Under a mower's blade disc hangs a plate that must stand still while the disc spins. A ball bearing 6001 (28 mm outside, 12 mm bore, 8 mm wide) joins them, and this part holds its outer ring to the plate.

Datum: the plate's upper face. The bearing's lower face is flush with it. The plate has a 25 mm hole on the axis, and three 3.5 mm screws come up through it on a radius of 20.5 mm. They arrive with about 9 mm of thread above the plate.

Inside the bearing turns a hub, 16 mm across from 8 mm up. Screw heads on the disc sweep past 13.8 mm above the plate, at a radius of 19 mm. When the plate hits a stone, 150 N acts sideways. Wet grass and grit; 40,000 a year.

The housing is a short tube on a flange, moulded in PA6-GF30. Its bore holds the bearing's outer ring; a 2 mm lip above it, open to 24 mm, stops the ring. From below, the plate's 25 mm hole is smaller than the ring, so the screws trap the bearing without a clip.

Moulded bores scatter more than a bearing fit allows. Twelve small crush ribs take this up as the bearing is pressed in, and the mouth has a lead-in.

The tube is 33 mm across outside and 10 mm high, which leaves 3.8 mm under the passing screw heads. The lip clears the hub by 4 mm all round.

The flange is 49 mm across and 2.2 mm thick. Three bosses on it, cored 2.8 mm for the thread-forming screws, use the full 10 mm of height, and small webs tie them to the tube. The ring touches only the crush ribs, each flattened to about 1.1 × 6.5 mm. Even if one rib took all 150 N, it would be pressed with 21 MPa, and damp PA6-GF30 bears about 100 MPa.

The model, in CadQuery:

```python
"""Bearing housing."""

import cadquery as cq

MID = (3.5, 2.8, 3.9, 7.4)
CRUSH = 0.18
SKID_SCREW_R = 20.5


def bearing_seat(floor, d):
    """A bore with twelve crush ribs, which take up the scatter of the moulding, and a lead-in over their ends."""
    ribs = (
        cq.Workplane("XY", origin=(0, 0, -1))
        .polarArray(d / 2 + 1 - CRUSH, 15, 360, 12)
        .circle(1)
        .extrude(floor + 1)
    )
    lead_in = cq.Workplane("XY", origin=(0, 0, -0.2)).circle(d / 2 + 0.6).extrude(1.6, taper=30)
    return (
        cq.Workplane("XY", origin=(0, 0, -1))
        .circle(d / 2 + 0.1)
        .extrude(floor + 1)
        .cut(ribs)
        .union(lead_in)
    )


def make_bearing_housing():
    """z = 0 on the skid plate."""
    body = (
        cq.Workplane("XZ")
        .polyline([(12, 0), (24.5, 0), (24.4, 2.2), (16.6, 2.2), (16.4, 10), (12, 10)])
        .close()
        .revolve(360, (0, 0), (0, 1))
    )
    body = body.edges("%CIRCLE").edges(cq.selectors.RadiusNthSelector(2)).fillet(0.6)
    body = body.edges(">Z").edges(cq.selectors.RadiusNthSelector(-1)).fillet(1)
    body = body.cut(bearing_seat(8, 28))

    bosses = (
        cq.Workplane("XY", origin=(0, 0, 1))
        .polarArray(SKID_SCREW_R, 60, 360, 3)
        .circle(MID[3] / 2)
        .extrude(9, taper=1)
    )
    webs = (
        cq.Workplane("XY", origin=(0, 0, 1))
        .polarArray(SKID_SCREW_R - 3.5, 60, 360, 3)
        .rect(3, 2)
        .extrude(7, taper=1)
    )
    pilots = (
        cq.Workplane("XY")
        .polarArray(SKID_SCREW_R, 60, 360, 3)
        .circle(MID[1] / 2)
        .extrude(11, taper=0.55)
    )
    return body.union(bosses).union(webs).cut(pilots)


result = make_bearing_housing()
```
